The body gives a toy quadcopter its jet-fighter look, stands it on the ground and surrounds its rotors. Sizes in mm from the ground under the rotors' middle, nose toward −y.

- Pointed nose, swept wings, twin fins, within 280 × 200 × 60; at most 10 g.
- 42 mm propellers turn at (±46.5, 0) and (0, ±50), blades at z = 27. A flat wall must meet the body first.
- A frame enters from below: rim 38.2 × 46.2, corner radius 5.1, top at z = 23, a 9 mm lobe at (18.5, −22), and an 8.2 wide arm to each rotor. What it carries reaches down to z = 2.5.
- A cover enters from above: 28.5 × 49, corner radius 4.5, 1 thick, arched across to radius 60, crown at z = 34.1. Its 4.9 mm posts reach down to z = 23 at (±10.7, ±21.2), with plugs and wires between.
- A hard landing puts 34 N on the seat under the cover.
- 100,000 a year, dry use.

Ten grams for a full-bodied jet rules out a plastic shell, so the body is solid bead foam, steam moulded in one piece with fins and feet. About 131 cm³ at 45 g/L makes 5.9 g.

The mould parts at z = 23, along the wings' edges. The outline drafts 2° both ways from there, and the nose is widest at that height. The ducts are 47 mm at the parting, 2.5 clear of the blade tips, and open 1° up and down. About 6 mm of foam is left on either side of the nose duct.

The frame's pocket has 0.3 mm of play and opens downward, with a slot for each arm and a recess for the lobe. The cover's seat stands 0.4 mm high, so the foam is nipped and can't rattle. Three feet reach z = 0.

Panel lines 0.6 deep are cut in the top only, where they draw freely. Small pips show where the mould's steam vents sit.

The model, in CadQuery:

```python
"""Body."""

import math
import cadquery as cq

ROTOR_X, ROTOR_Y = 46.5, 50
ROTORS = {"nose": (-90, ROTOR_Y, -1, -17), "left": (0, ROTOR_X, 1, 13), "tail": (90, ROTOR_Y, -1, -22), "right": (180, ROTOR_X, 1, -21)}
DUCT_D, DUCT_DRAFT, DUCT_STEP = 47, 1, 0.3  # nose and exhausts stand back from the rims by the step
PARTING, FOAM_DRAFT, EDGE_R = 23, 2, 1
PLAN = [(5, -100.5, 2), (27.5, -77.5, 3), (30, -51, 6), (88.5, -9, 3), (88.5, 20, 6), (79, 30.5, 6), (36, 45, 1), (36, 47.5, 1),
        (57.5, 65, 2.5), (57.5, 88, 2.5), (14, 81, 6)]  # x, y, corner radius
CROWN_BASE, WING_UNDER = 24, 19.5
CROWN = [(0, 10), (11, 9), (23, 5.1), (34, 3.2), (50, 1.8), (70, 0.8), (94, 0.3)]  # x, rise above CROWN_BASE
BELLY = [(0, 10), (11, 9.7), (23, 7), (34, 1.6), (50, 0), (70, 0), (94, 0)]  # x, drop below WING_UNDER
DROOP = [(0, 0), (11, 0), (23, 0), (34, 0.1), (50, 1), (70, 1.9), (94, 2.1)]  # x, further drop of the wings' underside
STATIONS = [(-102, 0.38, -0.15, 0), (-84, 0.6, -0.08, 0), (-64, 0.78, 0.5, 0.2), (-40, 0.96, 1, 0.6), (-8, 1, 0.85, 1), (26, 0.97, 0.25, 0.9),
            (58, 0.7, 0, 0.1), (92, 0.45, 0, 0)]  # y, shares of the crown, the belly and the droop
NOSE = [(-68, 8, 15, 33), (-82, 10.3, 15.5, 35.3), (-96, 10.5, 16.5, 34.4), (-110, 9.6, 17.5, 33), (-124, 8.6, 18.3, 31.3), (-138, 7.1, 19.2, 29.5),
        (-146, 5.6, 20, 28), (-150.5, 4.2, 20.6, 26.6), (-153, 3, 21.3, 25.4), (-154, 1.6, 22, 24.3)]  # y, half width, keel, top
CANOPY_Y, CANOPY_Z, CANOPY_R, CANOPY_L, CANOPY_TILT = -110.5, 29.5, 7, 63, 7
EXHAUST_X = 10.7
BLENDS, BLEND_R, BLEND_ANGLE = {"nose": 7, "tail": 4.5}, 5, 50  # from so far over and under the parting, nose and exhausts round off toward their ducts
EXHAUST = [(9.5, 60), (9.3, 75), (8.6, 76), (8.3, 80), (7.6, 81), (7.3, 85), (6.7, 86), (6.3, 94), (5.2, 95.7), (0, 96)]  # radius, y
FIN_X, FIN_ROOT_T, FIN_TIP_T, FIN_TOP_R, FIN_EDGE_R = 29, 6.4, 4, 3, 0.6
FIN = [(24.5, 24.5), (49, 52.5), (59.5, 53), (69, 24.5)]  # y, z
FIN_STEP_Z, FIN_STEP = 33, 0.4  # each fin stands on a plinth
NOSE_FOOT_Y, NOSE_FOOT_L, FOOT_W = -103, 18, 7.5
MAIN_FOOT_X, MAIN_FOOT_Y, MAIN_FOOT_L = 35, 31.5, 12
BLISTER_X, BLISTER_Y, BLISTER_Z, BLISTER_D, BLISTER_ROOT_D = 37, -38, 12.5, 8, 10.5  # under each wing root
LINE_W, LINE_DEPTH = 1, 0.6
PANEL_LINES = [
    [(21, -49.5), (25.5, -51.3), (60.5, -26), (54.5, -19.5)],  # leading edge
    [(25.5, -51.3), (25.2, -38.5), (44, -22.3)],
    [(25.2, -38.5), (19.5, -38.2)],
    [(28.2, -46), (28.5, -39.5), (42, -27.7), (47.3, -32.3), (28.2, -46)],
    [(48.5, -22), (52.5, -27), (56.5, -24.5), (53, -20.5)],
    [(63.5, -12), (73, -18), (81, -12.5), (81, -3.5), (76, -0.7), (68, -0.3)],  # wing tip
    [(69.5, -12.8), (73.3, -15.2), (78, -12), (78, -4.5), (75.5, -2.8)],
    [(68, 2.8), (80, 1), (84, 2.5), (84, 8), (76, 17), (35, 29.5)],
    [(76, 17), (77, 23.5), (48.5, 34), (48.5, 25.4)],  # trailing edge
    [(73.5, 21), (58, 26.3)],
    [(34, 41.5), (78, 27), (86, 18), (86, 1), (81, -3.5)],
    [(18.5, -61.5), (20, -70), (15, -74.5)],  # strake
    [(21.5, -72.5), (16.5, -76.5)],
    [(12.8, -68), (12.8, -86.5), (14.5, -88), (19.5, -83), (19.2, -80.5), (17, -79), (12.8, -82)],
    [(33.5, 51), (54, 67)],  # tailplane
    [(33, 79.5), (49, 82.3)],
    [(36, 63), (47, 71.5)],
]
STEAM_VENTS = [(23, -75), (16.3, -82.7), (25.5, -60), (21, -28), (29.5, -25), (41.5, -31.7), (65.5, -18.5), (73.5, -7), (83.5, -7), (73.5, 10.5), (26, 23), (42.5, 33),
               (18.5, 29.5)]
NOSE_VENTS = [(0, -83), (0, -102), (0, -126), (0, -147)]
PIP_D, PIP_H, PIP_PITCH = 0.7, 0.3, 1.2  # foam swells into the holes of the mould's steam vents: seven on the wings, four on the nose
POCKET_GAP, POCKET_DRAFT = 0.3, 1.5  # round the frame
HATCH_W, HATCH_L, HATCH_R = 25, 42, 3  # opening under the cover
SQUEEZE = 0.4  # of the foam under the cover
COVER_W, COVER_L, COVER_R, COVER_T, COVER_TOP, COVER_ARCH, COVER_GAP = 28.5, 49, 4.5, 1, 34.1, 60, 0.4
SCREW_X = 10.7
SCREW_Y = 21.2
COVER_SCREWS = [(sx * SCREW_X, sy * SCREW_Y) for sx in (-1, 1) for sy in (-1, 1)]
POST_D = 4.9
TRAY_W = 36
TRAY_L = 44
TRAY_R = 4
TRAY_TOP = PARTING
RIM_W = 1.1
KEY_AT, KEY_D = (18.5, -22), 9  # a lobe on the frame's rim: the frame enters the foam one way round only
TAB_W = 8.2


def tan(degrees):
    return math.tan(math.radians(degrees))


def both_sides(points):
    """A half outline and its mirror image, as one loop."""
    return [*points, *[(-x, v) for x, v in reversed(points) if x]]


def across(points):
    """A row of (x, value) from the middle outward, as one row from tip to tip."""
    return [*[(-x, v) for x, v in reversed(points) if x], *points]


def rotor_place(name):
    """On a rotor's axis at the floor, +x along its arm toward the middle."""
    way, reach = ROTORS[name][:2]
    return cq.Location((0, 0, 0), (0, 0, 1), way) * cq.Location((reach, 0, 0), (0, 0, 1), 180)


PODS = [rotor_place(name) for name in ROTORS]


def wing_loft():
    """The crowned top and the belly over the whole span."""
    spans = [float(x) for x, _ in across(CROWN)]
    sections = []
    for y, crown, belly, droop in STATIONS:
        top = [(x, CROWN_BASE + crown * rise) for x, rise in across(CROWN)]
        drops = [(x, belly * drop + droop * more) for (x, drop), (_, more) in zip(BELLY, DROOP)]
        under = [(x, WING_UNDER - drop) for x, drop in across(drops)]
        section = (
            cq.Workplane("XZ", origin=(0, y, 0))
            .spline(top, parameters=spans)
            .lineTo(*under[-1])
            .spline(under[::-1], parameters=spans)  # the spans are symmetric
            .close()
        )
        sections.append(section.val())
    return cq.Workplane(obj=cq.Solid.makeLoft(sections))


def ducts():
    """The room of the four ducts, narrowest at the parting."""
    r, flare = DUCT_D / 2, PARTING * tan(DUCT_DRAFT)
    duct = (
        cq.Workplane("XZ")
        .polyline([(0, 0), (r + flare, 0), (r, PARTING), (r + flare, 2 * PARTING), (0, 2 * PARTING)])
        .close()
        .revolve()
        .val()
    )
    return cq.Compound.makeCompound([duct.moved(place) for place in PODS])


def wing_slab():
    """Wings, strakes and tailplanes: the drafted plan between crown and belly, with rounded edges."""
    outline = [(x, y, PARTING) for x, y in both_sides([(x, y) for x, y, _ in PLAN])]
    plan = cq.Face.makeFromWires(cq.Wire.makePolygon(outline, close=True))
    for x, y, radius in PLAN:
        plan = plan.fillet2D(radius, [v for v in plan.Vertices() if math.dist((abs(v.X), v.Y), (x, y)) < 0.01])
    slab = (
        cq.Workplane("XY")
        .add(plan.outerWire())
        .toPending()
        .extrude(15, taper=FOAM_DRAFT)
        .mirror("XY", (0, 0, PARTING), union=True)
        .intersect(wing_loft())
        .cut(ducts())
    )
    return slab.faces().sort(lambda face: face.Area())[-2:].edges().fillet(EDGE_R)


def panel_lines():
    """The room of the recessed lines on both sides."""
    lines = cq.Sketch()
    for line in PANEL_LINES:
        for a, b in zip(line, line[1:]):
            angle = math.degrees(math.atan2(b[1] - a[1], b[0] - a[0]))
            lines = lines.push([((a[0] + b[0]) / 2, (a[1] + b[1]) / 2)]).slot(math.dist(a, b), LINE_W, angle)
    return (
        cq.Workplane("XY", origin=(0, 0, PARTING))
        .placeSketch(lines.clean())
        .extrude(15)
        .mirror("YZ", union=True)
        .cut(wing_loft().translate((0, 0, -LINE_DEPTH)))
    )


def pips():
    """Where the foam's skin meets each hole of the mould's steam vents."""
    turns = [math.radians(30 + 60 * i) for i in range(6)]
    rosette = [(0, 0), *[(PIP_PITCH * math.cos(turn), PIP_PITCH * math.sin(turn)) for turn in turns]]
    square = [(sx * PIP_PITCH / 2, sy * PIP_PITCH / 2) for sx in (-1, 1) for sy in (-1, 1)]
    spots = []
    for skin, places, holes in ((wing_loft().val(), across(STEAM_VENTS), rosette), (fuselage().val(), NOSE_VENTS, square)):
        for place in places:
            for hole in holes:
                x, y = place[0] + hole[0], place[1] + hole[1]
                line = cq.Edge.makeLine(cq.Vector(x, y, PARTING), cq.Vector(x, y, 2 * PARTING))
                spots.append((x, y, max(point.Z for point in line.intersect(skin).Vertices())))
    return spots


def nose():
    """A loft of full, rounded sections that are widest at the parting."""
    sections = []
    for y, half, keel, top in NOSE:
        over, under = [
            both_sides([(half, PARTING), (0.95 * half, PARTING + 0.9 * high), (0.45 * half, PARTING + 1.06 * high)])
            for high in (top - PARTING, keel - PARTING)
        ]
        sections.append(cq.Workplane("XZ", origin=(0, y, 0)).bezier(over).bezier(under[::-1]).close().val())
    return cq.Workplane(obj=cq.Solid.makeLoft(sections))


def canopy():
    return (
        cq.Workplane("ZY")
        .ellipseArc(CANOPY_R, CANOPY_L / 2, 90, 270, startAtCurrent=False)
        .close()
        .revolve()
        .rotate((0, 0, 0), (1, 0, 0), CANOPY_TILT)
        .translate((0, CANOPY_Y, CANOPY_Z))
    )


def exhaust():
    return cq.Workplane("XY").polyline([(0, EXHAUST[0][1]), *EXHAUST]).close().revolve()


def fin():
    root, tip, half = FIN[0][1], FIN[2][1], FIN_ROOT_T / 2
    section = both_sides([(half, root), (half - FIN_STEP, FIN_STEP_Z), (half - 2 * FIN_STEP, FIN_STEP_Z), (FIN_TIP_T / 2, tip + 1)])
    part = (
        cq.Workplane("YZ", origin=(-FIN_ROOT_T, 0, 0))
        .polyline(FIN)
        .close()
        .extrude(2 * FIN_ROOT_T)
        .edges("|X")
        .sort(lambda edge: edge.Center().z)[-2:]
        .fillet(FIN_TOP_R)
        .intersect(cq.Workplane("XZ").polyline(section).close().extrude(-FIN[-1][0]))
    )
    flanks = part.faces().sort(lambda face: face.Area())[-2:]
    return flanks.edges().filter(lambda edge: edge.Center().z > FIN_STEP_Z + 1).fillet(FIN_EDGE_R)


def foot(length):
    """A stub that is rounded like a wheel."""
    section = both_sides([(0.4 * FOOT_W, -1), (0.55 * FOOT_W, PARTING)])
    part = (
        cq.Workplane("YZ", origin=(-FOOT_W, 0, 0))
        .polyline(both_sides([(0.42 * length, 0), (0.55 * length, PARTING - 1)]))
        .close()
        .extrude(2 * FOOT_W)
        .edges("|X")
        .edges("<Z")
        .fillet(0.38 * length)
        .intersect(cq.Workplane("XZ", origin=(0, length, 0)).polyline(section).close().extrude(2 * length))
    )
    flanks = part.faces().sort(lambda face: face.Area())[-2:]
    return flanks.edges().filter(lambda edge: edge.Center().z < PARTING - 2).fillet(EDGE_R)


def blister():
    cone = cq.Solid.makeCone(BLISTER_D / 2, BLISTER_ROOT_D / 2, PARTING - 1 - BLISTER_Z)
    return cq.Workplane(obj=cone).edges("<Z").fillet(BLISTER_D / 4)


def arch(top, length):
    """What lies under an arch across the cover whose crown is at the height top."""
    return cq.Workplane("XZ", origin=(0, 0, top - COVER_ARCH)).cylinder(length, COVER_ARCH)


def frame_pocket():
    """From below: room for the tray and its key, and a slot to each duct for an arm."""
    grow = RIM_W + POCKET_GAP
    tray = cq.Sketch().rect(TRAY_W + 2 * grow, TRAY_L + 2 * grow).vertices().fillet(TRAY_R + grow)
    pocket = cq.Workplane("XY", origin=(0, 0, TRAY_TOP)).placeSketch(tray).extrude(-16, taper=-POCKET_DRAFT)
    for width, length in (
        (2 * ROTOR_X - DUCT_D + 6, TAB_W + 2 * POCKET_GAP),
        (TAB_W + 2 * POCKET_GAP, 2 * ROTOR_Y - DUCT_D + 6),
    ):
        slot = cq.Workplane("XY", origin=(0, 0, TRAY_TOP)).rect(width, length).extrude(-16, taper=-POCKET_DRAFT)
        pocket = pocket.union(slot)
    key_r = KEY_D / 2 + POCKET_GAP
    key = cq.Solid.makeCone(key_r + 16 * tan(POCKET_DRAFT), key_r, 16)
    return pocket.union(cq.Workplane(obj=key).translate((*KEY_AT, TRAY_TOP - 16)))


def cover_pocket():
    """From above: the cover's recess, and the opening for its posts and the leads."""
    recess = cq.Sketch().rect(COVER_W + 2 * COVER_GAP, COVER_L + 2 * COVER_GAP).vertices().fillet(COVER_R + COVER_GAP)
    hatch = cq.Sketch().rect(HATCH_W, HATCH_L).vertices().fillet(HATCH_R)
    pocket = (
        cq.Workplane("XY", origin=(0, 0, COVER_TOP + 2))
        .placeSketch(recess)
        .extrude(-8, taper=POCKET_DRAFT)
        .cut(arch(COVER_TOP - COVER_T + SQUEEZE, 2 * COVER_L))
        .union(cq.Workplane("XY", origin=(0, 0, TRAY_TOP)).placeSketch(hatch).extrude(12, taper=-POCKET_DRAFT))
    )
    post = cq.Solid.makeCone(POST_D / 2 + POCKET_GAP, POST_D / 2 + POCKET_GAP + 12 * tan(DUCT_DRAFT), 12)
    for x, y in COVER_SCREWS:
        pocket = pocket.union(cq.Workplane(obj=post).translate((x, y, TRAY_TOP)))
    return pocket


def bell_mouth(start):
    """The room of a duct that opens out, start above and below the parting."""
    r = DUCT_D / 2 + DUCT_STEP
    wall = (r + start * tan(DUCT_DRAFT), start)
    draft = math.radians(DUCT_DRAFT)

    def bend(angle):
        lean = draft + math.radians(angle)
        return (wall[0] + BLEND_R * (math.cos(draft) - math.cos(lean)), wall[1] + BLEND_R * (math.sin(lean) - math.sin(draft)))

    end, lean = bend(BLEND_ANGLE), draft + math.radians(BLEND_ANGLE)
    ramp = (end[0] + 2 * BLEND_R * math.sin(lean), end[1] + 2 * BLEND_R * math.cos(lean))
    return (
        cq.Workplane("XZ")
        .lineTo(r, 0)
        .lineTo(*wall)
        .threePointArc(bend(BLEND_ANGLE / 2), end)
        .lineTo(*ramp)
        .lineTo(0, ramp[1])
        .close()
        .revolve()
        .mirror("XY", union=True)
    )


def fuselage():
    """Nose, canopy and exhausts, which end at the nose duct and the tail duct."""
    part = nose().union(canopy())
    for x in (EXHAUST_X, -EXHAUST_X):
        part = part.union(exhaust().translate((x, 0, PARTING)))
    for name, start in BLENDS.items():
        room = bell_mouth(start).val().moved(rotor_place(name) * cq.Location((0, 0, PARTING)))
        part = part.cut(cq.Workplane(obj=room))
    return part


body = wing_slab().union(fuselage())
for x in (FIN_X, -FIN_X):
    body = body.union(fin().translate((x, 0, 0)))
body = body.union(foot(NOSE_FOOT_L).translate((0, NOSE_FOOT_Y, 0)))
for x in (MAIN_FOOT_X, -MAIN_FOOT_X):
    body = body.union(foot(MAIN_FOOT_L).translate((x, MAIN_FOOT_Y, 0)))
for x in (BLISTER_X, -BLISTER_X):
    body = body.union(blister().translate((x, BLISTER_Y, BLISTER_Z)))
body = body.cut(frame_pocket()).cut(cover_pocket()).cut(panel_lines())
body = body.union(
    cq.Workplane("XY", origin=(0, 0, PIP_H - 8 * PIP_H))
    .pushPoints(pips())
    .cylinder(8 * PIP_H, PIP_D / 2, centered=(True, True, False), combine=False)
)

result = body
```
